- Carries drive from a pulley to two rollers on one side of a pool robot. It does not carry the robot on a flat floor.
- Datum: floor below the pulley; y along travel, z up, mm.
- Pulley: 20 teeth, at (0, 96). End wheels: 18 teeth, at (±166, 47). All have 9.5 mm pitch.
- Smooth wheels of 17.5 radius at (±53, 87) press on the outside. They are fitted last.
- Smooth wheels of 23 radius at (±90, 38) run inside the lower run.
- Toothed faces are 25 mm wide. No centre can be adjusted.
- Peak torque at the pulley: 2.4 N m, both ways.
- Wet, chlorinated, some sun. 24,000 a year.

With fixed centres, the belt itself must supply the tension. I mould an endless loop in TPU of 95 Shore A, which stretches and needs no cord. It must be a polyether grade, as polyester grades break down in water.

The pitch line is 896 mm long with 96 teeth, so the moulded pitch is 9.33 mm. The wheels have 9.5 mm: the belt is 1.8% short. After play it should start with about 43 N, an estimate to be tested. Peak pull is 2.4 N m / 30.2 mm = 79 N. Half of that is 40 N, so the slack side of a new belt stays just tight in both directions. It will not remain so: TPU held stretched loses a third or more of its pull. With 29 N left, the slack side goes loose above 1.7 N m. At the pulley the upper smooth wheels then help only in part: they leave a lug 1.5 mm to lift, and the teeth are 2.4 mm high, but a tooth without a lug can lift 4.5 mm. Whether the teeth stay in the pulley and the end wheels must be tested at 2.4 N m with a relaxed belt; if they jump, the loop must be moulded shorter.

The band is 22 mm wide, inside the 25 mm faces, and 3 mm thick. Teeth 2.4 mm high stand inside. At every second tooth a 3 mm lug stands outside, and the upper smooth wheels roll on these lugs. Teeth and lugs taper toward their tips, but that gives no draft along the tool's pull. The tool parts at one edge of the belt, the one nearer the robot's middle. TPU clings to steel, and straight faces would drag over all 22 mm: they lean at least 0.5°, which is 0.2 mm over that width. The loop and its lugs narrow outward; the teeth, which the core forms, widen outward. The band's thickness and the heights of teeth and lugs stay the same across the belt. The toothed wheels narrow outward too, so the stretch hardly changes.

CAD program (build123d, mm):

```python
"""Track. Here x is the brief's y and y is its z; z runs across the belt, from the edge nearer the robot's middle."""

import math
from build123d import *

PLAY = 0.3
ROLLER_Y, ROLLER_Z = 166, 47
PITCH, WHEEL_TEETH, PULLEY_TEETH = 9.5, 18, 20
WHEEL_R, PULLEY_R = (n * PITCH / (2 * math.pi) for n in (WHEEL_TEETH, PULLEY_TEETH))  # pitch radii
TRACK_W = 22
BAND = 3
LUG_H = 3
TOOTH_H = 2.4
DRAFT = 0.5  # degrees: the tool parts at z = 0, and its core and cavity both narrow from there
LEAN = math.tan(math.radians(DRAFT))
WHEEL_TAKE_UP, GUIDE_TAKE_UP = 1.1, 2.4
DRIVE_Z = 96
GUIDE_Y = 53
GUIDE_Z = 87
GUIDE_R = 17.5
ROAD_Y, ROAD_Z, ROAD_R = 90, 38, 23  # the lower run rolls under two road wheels
END_R, TOP_R = WHEEL_R - WHEEL_TAKE_UP, PULLEY_R - WHEEL_TAKE_UP
LOW_R, BACK_R = ROAD_R + TOOTH_H + BAND / 2 - PLAY, GUIDE_R + LUG_H + BAND / 2 - GUIDE_TAKE_UP
TRACK_RUN = [(ROAD_Y, ROAD_Z, LOW_R), (ROLLER_Y, ROLLER_Z, END_R), (GUIDE_Y, GUIDE_Z, -BACK_R), (0, DRIVE_Z, TOP_R),
             (-GUIDE_Y, GUIDE_Z, -BACK_R), (-ROLLER_Y, ROLLER_Z, END_R), (-ROAD_Y, ROAD_Z, LOW_R)]
HEADINGS = [math.atan2(b[1] - a[1], b[0] - a[0]) + math.asin((a[2] - b[2]) / math.dist(a[:2], b[:2])) for a, b in zip(TRACK_RUN[-1:] + TRACK_RUN, TRACK_RUN)]
WRAPS = [(after - before) % (2 * math.pi) - 2 * math.pi * (r < 0) for before, after, (_, _, r) in zip(HEADINGS, HEADINGS[1:] + HEADINGS, TRACK_RUN)]


def on_track(k, heading, out=0):
    y, z, r = TRACK_RUN[k]
    return Vector(y + (r + out) * math.sin(heading), z - (r + out) * math.cos(heading))


STRAIGHTS = [(on_track(k, h) - on_track(k - 1, h)).length for k, h in enumerate(HEADINGS)]
ARCS = [wrap * r for wrap, (_, _, r) in zip(WRAPS, TRACK_RUN)]
TRACK_L = sum(STRAIGHTS) + sum(ARCS)
TRACK_TEETH = 2 * math.ceil(TRACK_L / PITCH / 2)


def tooth_place(n):
    """Where the track's tooth n is, counted from the middle of the lower run: x along the track, y toward its inside."""
    s = (n * TRACK_L / TRACK_TEETH + STRAIGHTS[0] / 2) % TRACK_L
    for k, heading in enumerate(HEADINGS):
        if s < STRAIGHTS[k]:
            return Location(on_track(k - 1, heading) + Vector(math.cos(heading), math.sin(heading)) * s, (0, 0, math.degrees(heading)))
        s -= STRAIGHTS[k]
        if s < ARCS[k]:
            heading += s / TRACK_RUN[k][2]
            return Location(on_track(k, heading), (0, 0, math.degrees(heading)))
        s -= ARCS[k]


def side_line(z, step, foot, tip, face, top, less):
    """The belt's inside or outside at z, as one closed line with a tooth or lug at every step-th place. Foot and tip are half widths, each smaller by less."""
    def point(n, x, y):
        return (tooth_place(n) * Pos(x, y + z * LEAN, z)).position

    half, edges = (foot - less) * TRACK_TEETH / TRACK_L, []
    for n in range(0, TRACK_TEETH, step):
        gap = [point(n + half + (step - 2 * half) * k / 8, 0, face) for k in range(9)]
        corners = [point(n - half, 0, face), point(n, less - tip, top), point(n, tip - less, top), gap[0]]
        edges += [Edge.make_line(a, b) for a, b in zip(corners, corners[1:])]
        edges.append(Edge.make_spline(gap, parameters=list(range(9))))
    return Wire(edges)


ENDS = (0, TRACK_W)  # a line has the same pieces at both edges of the belt, so that a ruled loft joins them one to one

with BuildPart() as track:
    add(Solid.make_loft([side_line(z, 2, 2.37, 1.5, -BAND / 2, -BAND / 2 - LUG_H, z * LEAN) for z in ENDS], True))
    # the core's gaps widen toward its end, and the teeth with them
    add(Solid.make_loft([side_line(z, 1, 1.92, 1.3, BAND / 2, BAND / 2 + TOOTH_H, (TRACK_W - z) * LEAN) for z in ENDS], True), mode=Mode.SUBTRACT)

result = track.part
```
